Each of the two handles of a folding scissor tool turns on one of these pins, so 400,000 are needed a year. Measured down from the top face of the handle, the pin bears in walls at 0 to 0.76 mm and 3.96 to 4.72 mm, both with 3.175 mm holes, carries a blade's tang between them, and below them a small folding tool that ends at most 7.17 mm down. An M2 × 0.4 screw, 4 mm long under its head, comes from below and seats at 8.12 mm; it must be able to draw the stack together to set the side play, with T6 drivers from both ends. A hard squeeze puts 345 N across the pin between the walls.

Play can only be set if the screw clamps the stack before it meets the pin. I make the pin 7.67 mm long under its head, 0.45 mm short of the screw's seat. It still passes right through the small tool. The diameter of 3.1 mm turns freely in 3.175 mm holes.

The thread is tapped 4.5 mm deep from the plain end, behind a 2.1 mm counterbore 0.6 mm deep that gives room for the screw's run-out. About 2.9 mm of thread engages. Through the upper wall the pin is solid; at the lower wall it is a tube of 4.4 mm², where even the whole 345 N gives only about 78 MPa.

The head is 4 mm wide and 1.2 mm high, with a T6 recess 0.8 mm deep. The 304 blank is cold headed with its recess, then drilled and tapped. A 0.2 mm chamfer leads it through the stack.

CAD program (CadQuery, mm):

```python
"""Post."""

import cadquery as cq

SHEET = 0.76
PLATE = 1.52
WASHER_T = 0.91
PLAY = 0.02
INSIDE = 1.6  # half the channel's width
OUTSIDE = INSIDE + SHEET
TOOL_Z = OUTSIDE + WASHER_T + PLAY  # depth of knife and file, the small tools, below the channel's middle
SEAT_Z = TOOL_Z + PLATE + WASHER_T + 2 * PLAY  # depth of the screws' seats below the channel's middle; from the handle's top face it is OUTSIDE more
POST_D = 3.1
POST_HEAD_D, POST_HEAD_H, POST_LEAD = 4, 1.2, 0.2
THREAD = 2
PITCH = 0.4
THREAD_DEPTH = 4.5
TAKE_UP = 0.45  # the posts bear in both walls and end short of the screws' seats; the screws take up 0.22 of side play, and thread locker keeps them
NECK_D, NECK_L = 2.1, 0.6  # room in the post for the screw's thread run-out
T6_POINTS, T6_ROOTS, T6_DEPTH = 1.75, 1.27, 0.8  # ISO 10664 hexalobular recess T6


def button_head(d, h):
    return [(d / 2, 0), (d / 2, 0.3), (d / 2 - 0.55, h), (0, h)]


POST_L = OUTSIDE + SEAT_Z - TAKE_UP
POST = [(0, -POST_L), (POST_D / 2 - POST_LEAD, -POST_L), (POST_D / 2, POST_LEAD - POST_L), (POST_D / 2, 0), *button_head(POST_HEAD_D, POST_HEAD_H)]


def recess():
    return (
        cq.Sketch()
        .circle(T6_POINTS / 2)
        .parray(T6_ROOTS / 2 + 0.3, 0, 360, 6)
        .circle(0.3, mode="s")
        .reset()
        .vertices()
        .fillet(0.12)
    )


post = (
    cq.Workplane("XZ")
    .polyline(POST)
    .close()
    .revolve(360, (0, 0, 0), (0, 1, 0))
    .edges(cq.selectors.BoxSelector((-0.1, -0.1, 0.2), (0.1, 0.1, 0.4)))
    .fillet(0.3)
    .edges(">Z")
    .fillet(0.7)
)
post = post.faces(">Z").workplane().placeSketch(recess()).cutBlind(-T6_DEPTH)
post = post.faces("<Z").workplane().cboreHole(THREAD, NECK_D, NECK_L, THREAD_DEPTH)
post = post.faces("<Z").workplane().hole(THREAD - PITCH, THREAD_DEPTH + 1)

result = post
```
